Two equal short shafts in a robot's wrist each join a bevel gear, running in oil, to a toothed-belt pulley in a dry room. Design that shaft. Distances are from the point where the gear axes cross.

- Bevel gear: bore 10 mm, 3 mm keyway, back at 21 mm, then a 0.3 mm shim.
- Two ball bearings 10 × 30 × 9, at 21.3–30.3 and 56.3–65.3 mm. They sit tight on the shaft and slide in their housing, and carry the gear's thrust.
- Shaft seal 14 × 30 × 7 between them, at 33–40 mm, put on from the belt side.
- Pulley: bore 10 mm, 3 mm keyway, from 65.3 to 89 mm, pitch radius 15.9 mm; its own M4 set screw holds it endwise, and with that slackened it must come off by hand.
- Stay 6 mm or more from the crossing point.
- 5.5 N m at peak, both ways, up to 5,400 rpm.
- 3,000 a year.

One collar does three jobs. It is 14 mm across and fills the 26 mm between the bearings: its ends are their shoulders, and its middle is the seal's track. The belt-side end is chamfered over 1.5 mm, to lead the lip on. But the chamfer comes down only to 13 mm, 1 mm short of the 12 mm or so that a 14 mm seal needs, and by itself it would let the lip catch on its edge. A deeper one would take away the bearing's shoulder, so the seal goes on over a polished fitting sleeve, slid along the shaft up to the collar: 13.2 mm across there, so that the lip steps down onto the chamfer, and tapered to 12 mm at its other end. The sleeve is bored 10.05 mm to pass over the bearing's seat, and comes off again before that bearing goes on.

The shaft is 80 mm long, turned from 42CrMo4 in two chuckings, then hardened and ground, as the lip runs at π × 0.014 × 5,400 / 60 = 4 m/s.

Gear and bearings sit on 10.01 mm, a light press. Beyond the second bearing the shaft drops to 9.98 mm, so the pulley slides off by hand.

Keyways 1.8 mm deep, 10 mm long for the gear and 14 for the pulley, carry the torque. Even if only the 8.2 mm core under them counted, the shear would be 5,500 / 108 mm³ = 51 MPa. At peak the belt pulls with 5.5 / 0.0159 = 346 N.

CAD program (FreeCAD, mm):

```python
"""Cross shaft."""

import FreeCAD as App
import Part
from FreeCAD import Vector

KEYS = {3: (1.8, 1.4, 3)}  # DIN 6885: width: depth in the shaft, in the hub, height
WRIST_KEY, SHORT_KEY, LONG_KEY = 3, 10, 14
BEARINGS = {"6200": (10, 30, 9)}
SEALS = {"Cross shaft seal": (14, 30, 7)}  # DIN 3760
SHIM = 0.3
TIGHT = 0.01
SLIDING = 0.02
HAND_BELT_Y = -80

SMALL_BEVEL_BORE = 10
SMALL_BEVEL_BACK = 21  # mounting distance
CROSS_FROM = 9
CROSS_TO = 89
CROSS_COLLAR = SEALS["Cross shaft seal"][0]
CROSS_BEARINGS = (SMALL_BEVEL_BACK + SHIM, SMALL_BEVEL_BACK + SHIM + 35)
CROSS_END = CROSS_BEARINGS[1] + BEARINGS["6200"][2]
PULLEY_SEAT = SMALL_BEVEL_BORE - SLIDING


def shaft_key(d, key, length, z):
    """A key as it lies in a shaft, with its middle at z; the shaft's keyway has the same shape."""
    depth, _, height = KEYS[key]
    x, r = d / 2 - depth, key / 2
    low, high = z - (length - key) / 2, z + (length - key) / 2
    outline = Part.Wire([
        Part.LineSegment(Vector(x, r, low), Vector(x, r, high)).toShape(),
        Part.Arc(Vector(x, r, high), Vector(x, 0, high + r), Vector(x, -r, high)).toShape(),
        Part.LineSegment(Vector(x, -r, high), Vector(x, -r, low)).toShape(),
        Part.Arc(Vector(x, -r, low), Vector(x, 0, low - r), Vector(x, r, low)).toShape(),
    ])
    return Part.Face(outline).extrude(Vector(height, 0, 0))


CROSS_KEYS = [(15, SHORT_KEY), (-HAND_BELT_Y, LONG_KEY)]


def cross_shaft_profile():
    """The collar's chamfer ends at 13 mm, to leave the bearing its shoulder: the seal goes on over a fitting sleeve, 13.2 mm across there and tapered to 12."""
    r, collar, first = (SMALL_BEVEL_BORE + TIGHT) / 2, CROSS_COLLAR / 2, CROSS_BEARINGS[0] + BEARINGS["6200"][2]
    seat = PULLEY_SEAT / 2
    return [(0, CROSS_FROM), (r - 0.3, CROSS_FROM), (r, CROSS_FROM + 0.3), (r, first), (collar, first),
            (collar, CROSS_BEARINGS[1] - 1.5), (collar - 0.5, CROSS_BEARINGS[1]), (r, CROSS_BEARINGS[1]),
            (r, CROSS_END), (seat, CROSS_END), (seat, CROSS_TO - 0.3 + r - seat), (r - 0.3, CROSS_TO), (0, CROSS_TO)]


points = [Vector(x, 0, z) for x, z in cross_shaft_profile()]
profile = Part.Face(Part.makePolygon(points + points[:1]))
shaft = profile.revolve(Vector(0, 0, 0), Vector(0, 0, 1), 360)
for z, length in CROSS_KEYS:
    shaft = shaft.cut(shaft_key(SMALL_BEVEL_BORE, WRIST_KEY, length, z))

result = shaft
Part.show(result)
```
